This hollow shaft carries a water cannon's moving pipe and its water. z = 0 is the fixed flange's face; water flows toward +z.

- Seal bore: 76 mm, z −17 to 0.
- Bearings 61916 (80 x 110 x 16): z 8 to 24 and 50 to 66. The housing stops the upper one toward +z.
- Worm wheel, bore 80, between them; key 10 x 6 x 22; 120 N m peak.
- Weather seal bore: 90.4 mm, z 67 to 76.
- Aluminium bend, 86 outside and 72 bore, welded on at z 92; socket 76 x 3.
- Fixed stop tooth: ±9 degrees, inward to radius 46.5, above z 77. Travel ±47 degrees.
- Inductive switches at ±45 degrees, z 82, noses at radius 62.5, sense steel.
- 40 L/s, 8 bar; 3.6 kN thrust toward +z; 237 N m bending.
- 200 a year.

The bend is aluminium, so the spigot is 6061-T6 and can be welded to it. Weld heat would pull the bearing seats in, so it is turned as a blank with 1 mm of stock a side, welded, and only then finished.

The bore is 64 mm, where water runs at 12.4 m/s; a wider one would thin the 3.5 mm wall under the nose's O-ring groove. The 75.5 mm nose clears its bore, so only the O-ring touches, squeezed 17%.

The upper bearing seat is 80.01 mm for a press fit, and the rest 79.97, so that wheel and lower bearing slide off. An M80 x 1.5 thread clamps the stack against a 90 mm shoulder and takes the thrust.

A 112 mm collar has a notch of ±56 degrees, whose ends meet the tooth at 47. Two M5 holes at ±90 degrees hold steel bolts for the switches. At the weld, 237 N m over a 20,190 mm³ section gives 12 MPa.

CAD program (build123d, mm):

```python
"""Spigot. The ends of the notch in its collar are the hard stops.

It is welded into its bend as a plain round blank; seats, grooves, thread, keyseat, notch and tapped holes are cut in the weldment."""

from math import atan2, degrees, hypot
from build123d import *

PITCH = {3: 0.5, 4: 0.7, 5: 0.8, 6: 1, 8: 1.25, 10: 1.5, 12: 1.75, 16: 2, 20: 2.5, 24: 3}  # ISO 261 coarse
BEARINGS = {"6202": (15, 35, 11), "6204": (20, 47, 14), "6006": (30, 55, 13), "6208": (40, 80, 18), "61916": (80, 110, 16)}  # ISO 15
K5 = 0.01
SIDES = (-1, 1)
WALL = 7
PIPE_D = 86
WELD_BEVEL, WELD_STEP, WELD_PILOT = 4, 5, 2.5  # at each butt of the waterway
SWIVEL_BORE = 64
NOSE_D = 76
NOSE_L = 16
SWIVEL_H = 76
SWIVEL_BEARINGS = (8, 50)
SHOULDER_D = 90
COLLAR = (112, 78, 86)
SPIGOT_END = 92
NOSE_PLAY = 0.5
WORM_Z = 37
SPIGOT_KEY = (WORM_Z, 10, 6, 22, 3.5)
SECTOR_R = (65, 83)
SWITCH_Z = 82
OVERRUN = 2
STOP_HALF = 9
NOTCH_FLOOR_R = 45.5
NOTCH_CORNER = 3
PAN_SWEEP = 45


def stepped(start, *steps, bore=False, edge=0.5):
    """The (r, z) line of a turned outside or bore from steps (diameter, end[, chamfer]); every proud corner is chamfered."""
    line, way = [], 1 if bore else -1
    for k, (d, end, *own) in enumerate(steps):
        c, r = own[0] if own else edge, d / 2
        proud = [not 0 <= j < len(steps) or (steps[j][0] - d) * way > 0 for j in (k - 1, k + 1)]
        cut = [min(c, abs(steps[j][0] - d) / 2) if 0 <= j < len(steps) else c for j in (k - 1, k + 1)]
        line += [(r + way * cut[0], start), (r, start + cut[0])] if proud[0] and c else [(r, start)]
        line += [(r, end - cut[1]), (r + way * cut[1], end)] if proud[1] and c else [(r, end)]
        start = end
    return [p for k, p in enumerate(line) if k == 0 or p != line[k - 1]]


def section(outside, inside=None, plane=Plane.XZ):
    """Half the section of a turned piece."""
    inside = inside or [(0, outside[0][1]), (0, outside[-1][1])]
    with BuildSketch(plane) as half:
        Polygon(*dict.fromkeys(outside + inside[::-1]), align=None)
    return half.sketch


def tap_drill(d, pitch=None):
    return round(d - (pitch or PITCH[d]) + 0.001, 1)


def drilled_depth(d, depth, pitch=None):
    return depth + 2 * (pitch or PITCH[d])


def bores(plane, points, d, depth):
    """Holes that go down from a plane."""
    with Locations(plane), Locations(*points):
        Cylinder(d / 2, depth, align=(Align.CENTER, Align.CENTER, Align.MAX), mode=Mode.SUBTRACT)


def tapped(plane, points, d, depth, pitch=None):
    """Blind tapped holes, with the drilled room under the thread."""
    bores(plane, points, d, depth)
    bores(plane, points, tap_drill(d, pitch), drilled_depth(d, depth, pitch))


def keyseat(radius, at, width, _, length, depth):
    """A seat for a parallel key on the +x side of a shaft along z."""
    with BuildSketch(Plane.YZ.offset(radius - depth)) as seat:
        with Locations((0, at)):
            SlotOverall(length, width, rotation=90)
    return seat.sketch


SWIVEL_SEAT, SWIVEL_BEARING_B = BEARINGS["61916"][1:]
PIPE_BORE = PIPE_D - 2 * WALL


def weld_end(d, at, way=1):
    """The (r, z) line of an end that is welded on: a bevel for the bead, and a pilot that centres it in the next piece and backs the root."""
    pilot = d / 2 - WELD_STEP - 0.1
    return [(d / 2, at - way * WELD_BEVEL), (d / 2 - WELD_BEVEL, at), (pilot, at), (pilot, at + way * WELD_PILOT)][::way]


SWIVEL_LIP = SWIVEL_BEARINGS[1] + SWIVEL_BEARING_B
TIGHT_FROM = SWIVEL_BEARINGS[1] - 1
NOSE_GROOVE, LIP_GROOVE, THREAD_RELIEF = (71, -11, -7), (85.4, 69.5, 73.5), (77.8, 6.5, 9)  # O-rings 71 x 3, squeezed 17% as it turns, and 85 x 3
SPIGOT_D = BEARINGS["61916"][0]
LIMIT_THREAD = 9
SPIGOT = (stepped(-NOSE_L, (NOSE_D - NOSE_PLAY, 1, 1.5), (SPIGOT_D - 0.03, TIGHT_FROM, 1), (SPIGOT_D + K5, SWIVEL_LIP, 0), (SHOULDER_D, COLLAR[1], 0.3), (COLLAR[0], COLLAR[2], 0.5),
                  (PIPE_D, SPIGOT_END, 0))[:-1] + weld_end(PIPE_D, SPIGOT_END),
          [(SWIVEL_BORE / 2 + 1, -NOSE_L), (SWIVEL_BORE / 2, 1 - NOSE_L), (SWIVEL_BORE / 2, SPIGOT_END - 15), (PIPE_BORE / 2, SPIGOT_END + WELD_PILOT)])
LIMIT_BOLTS = [Plane((0, s * COLLAR[0] / 2, SWITCH_Z), x_dir=(1, 0, 0), z_dir=(0, s, 0)) for s in SIDES]  # each comes before its switch at one end of the sweep
NOTCH_END = PAN_SWEEP + OVERRUN + STOP_HALF


def grooves(*cuts):
    for d, start, end in cuts:
        revolve(section([(d / 2 + 12, start), (d / 2 + 12, end)], [(d / 2, start), (d / 2, end)]), Axis.Z, mode=Mode.SUBTRACT)


def ring_sector(inner_r, outer_r, half):
    """A part of a ring, so many degrees to each side of +x."""
    with BuildSketch() as outline:
        with BuildLine():
            inner, outer = (CenterArc((0, 0), r, -half, 2 * half) for r in (inner_r, outer_r))
            Line(inner @ 0, outer @ 0)
            Line(inner @ 1, outer @ 1)
        make_face()
    return outline.sketch


def corners_at(sketch, r, half=180):
    return [v for v in sketch.vertices() if abs(hypot(v.X, v.Y) - r) < 0.01 and abs(degrees(atan2(v.Y, v.X))) < half]


with BuildPart() as spigot:
    revolve(section(*SPIGOT), Axis.Z)
    grooves(NOSE_GROOVE, THREAD_RELIEF, LIP_GROOVE)
    extrude(keyseat(SPIGOT_D / 2, *SPIGOT_KEY), 5, mode=Mode.SUBTRACT)
    with BuildSketch(Plane.XY.offset(SWIVEL_H)) as notch:
        add(ring_sector(NOTCH_FLOOR_R, SECTOR_R[0], NOTCH_END))
        fillet(corners_at(notch, NOTCH_FLOOR_R), NOTCH_CORNER)
    extrude(amount=COLLAR[2] - SWIVEL_H, dir=(0, 0, 1), mode=Mode.SUBTRACT)
    for face in LIMIT_BOLTS:
        tapped(face, [(0, 0)], 5, LIMIT_THREAD)

result = spigot.part
```
